Background: in a vacuum gauge, a ceramic disc with the anode pin sits on an O-ring in the end of the chamber. Something must hold it down and set the squeeze, whatever the torque on the screws. Heights count from the chamber's end face.

1. The disc is 15.1 mm across with 0.3 mm chamfers; its top lies at 4.4 mm, to be held to 0.02 mm.
2. Gas at 9 bar pushes the disc up with 163 N.
3. Four M4 × 16 screws on a 21.3 mm circle, with 1.2 mm lock washers, need at least 6 mm of thread in the chamber.
4. A live pin stands on the axis inside an insulating sleeve, 11 mm across, which comes down to 5.4 mm.
5. A magnet unit with a 29.1 mm bore must slide over the part.
6. An earth spring touches its side at 7.2 mm, at any angle.

The part must stop on metal, so its flat face lands on the chamber and the depth of its recess alone positions the ceramic. Both are turned in one chucking, which makes ±0.02 mm practical. Stainless 303 cuts cleanly and gives the spring a bare metal contact.

The recess is 15.2 mm wide and 4.4 mm deep. A 12 mm hole goes on through, clearing the sleeve by 0.5 mm all round. The ceramic bears on the ring between 12 and 14.5 mm.

At 28.7 mm outside, the piece leaves the magnet unit 0.2 mm all round. It is 8 mm high. That leaves 16 − 8 − 1.2 = 6.8 mm of screw in the chamber, and a plain side up to 7.7 mm for the spring. The 0.3 mm chamfer above leads the spring on.

The screw holes are 4.3 mm. Each screw takes 163 / 4 = 41 N from the gas.

The part in OpenSCAD (millimetres):

```openscad
// Pressure piece.

$fn = 96;

EDGE = 0.3; // broken edges of turned pieces
M4_CLEAR = 4.3;
TUBE_D = 29;
CHAMBER_H = 60;
SEAT_D = 15.2; // anode seat
SEAT_Z = 56;
BOLTS = 4;
BOLT_CIRCLE = 21.3;
SEAL_H = 1.4;
CERAMIC_H = 7;
PRESSURE_D = TUBE_D - 0.3; // the magnet unit passes it even when it is off centre
PRESSURE_H = 8;
PRESSURE_EYE = 12;
CERAMIC_Z = SEAT_Z + SEAL_H;
PRESSURE_SEAT = CERAMIC_Z + CERAMIC_H - CHAMBER_H;
eps = 0.01;

module on_circle(d, count, start) {
    for (k = [0 : count - 1])
        rotate(start + 360 * k / count)
            translate([d / 2, 0, 0])
                children();
}

// The turned ring, with its seat, eye and broken edges
module ring() {
    rotate_extrude()
        polygon([
            [SEAT_D / 2 + EDGE, 0],
            [PRESSURE_D / 2 - EDGE, 0],
            [PRESSURE_D / 2, EDGE],
            [PRESSURE_D / 2, PRESSURE_H - EDGE],
            [PRESSURE_D / 2 - EDGE, PRESSURE_H],
            [PRESSURE_EYE / 2 + EDGE, PRESSURE_H],
            [PRESSURE_EYE / 2, PRESSURE_H - EDGE],
            [PRESSURE_EYE / 2, PRESSURE_SEAT],
            [SEAT_D / 2, PRESSURE_SEAT],
            [SEAT_D / 2, EDGE]
        ]);
}

difference() {
    ring();
    on_circle(BOLT_CIRCLE, BOLTS, 45)
        translate([0, 0, -eps])
            cylinder(d = M4_CLEAR, h = PRESSURE_H + 2 * eps);
}
```
